Brush height on a cleaning robot is set by a block that a vertical M6 screw (1 mm pitch) moves inside a channel. Ten turns must lower the hinged brush head from level to 5 degrees down. Measure forward from the channel's web and down from the underside of its top flange. The space between flanges is 34 mm high, and the screw axis stands 8 mm forward. The head's hinge is 28.5 mm forward and 17 mm above the flange. The head's finger, 24 mm wide with a 6 mm tip radius centred 24.5 forward and 15 down when level, rests on the block with about 190 N, and may hit it with an estimated 1.5 kN. The web backs the block up. The screw is stainless steel; channel and finger are bare aluminium. Everything is wet, and the screw must keep turning for years; 400 a year.

Ten turns are 10 mm of travel, so a 24 mm high block in the 34 mm space meets a flange at each end of the setting.

Lowering the head by 5 degrees moves the finger's centre 2.8 mm toward the web and 0.5 mm up. A face sloped at 15 degrees gives way by just that much over 10 mm. The block is therefore 14.3 mm thick at the top and 20.7 mm at the bottom. Its flat back slides on the web, which takes most of the finger's force and keeps the block from turning. At rest only about 190 × sin 15° = 49 N reaches the thread, or 390 N in a drop. Raising the head adds rubbing at finger and web, at a friction of 0.2 at least 2 × 0.2 × 190 × cos 15° = 73 N, so the thread then lifts over 120 N, still little for 24 mm of M6.

Brass C360 runs on a wet stainless screw without seizing and needs no coating itself. But wet brass corrodes the bare aluminium that it touches, here the web, the flanges and the finger. The block's back, slope, top and bottom are therefore coated with waterproof grease before it is fitted, and again every year, which keeps the water out from between the two metals. The block is sawn from 20 × 24 mm bar with one bevelled cut, then tapped M6 right through, 8 mm from its back. No milling is needed.

CAD program (build123d, mm):

```python
"""Stop slide. The solid's x points forward from its back, and z = 0 is its top. FRONT_X, HOOD_X, STOP_Z and FINGER_Z are places
on the robot, where x points rearward and z up from the glass under it."""

from math import cos, radians, sin, tan
from build123d import *

TRAY_T = 2.5
FRONT_X = -238
STOP_T = 3
STOP_Z = (34, 74)
WEDGE_W, WEDGE_H, WEDGE_ANGLE = 20, 24, 15  # one turn of its screw tilts the brush head by half a degree
HEIGHT_SCREW_OUT = 11
FINGER_OUT = 54
FINGER_Z = 50
FINGER_R = 6
HOOD_X = (-488, -316)


def polar(radius, angle, centre=(0, 0)):
    return (centre[0] + radius * cos(radians(angle)), centre[1] + radius * sin(radians(angle)))


def holes(places, d, depth=None):
    with Locations(*places):
        Hole(d / 2, depth)


WALL_X = FRONT_X - TRAY_T
WEDGE_TOP = (WALL_X - STOP_T, STOP_Z[1] - STOP_T)  # its back slides on the channel's web
FINGER_TIP = polar(FINGER_R, -WEDGE_ANGLE, (HOOD_X[1] + FINGER_OUT - FINGER_R, FINGER_Z + FINGER_R))  # where it bears on the wedge with the head level
WEDGE_T = WEDGE_TOP[0] - FINGER_TIP[0] - (WEDGE_TOP[1] - FINGER_TIP[1]) * tan(radians(WEDGE_ANGLE))

with BuildPart() as slide:  # back, slope, top and bottom are greased against the bare aluminium
    with BuildSketch(Plane.XZ):
        Polygon((0, 0), (0, -WEDGE_H), (WEDGE_T + WEDGE_H * tan(radians(WEDGE_ANGLE)), -WEDGE_H), (WEDGE_T, 0), align=None)
    extrude(amount=WEDGE_W / 2, both=True)
    holes([(HEIGHT_SCREW_OUT - STOP_T, 0)], 6)

result = slide.part
```
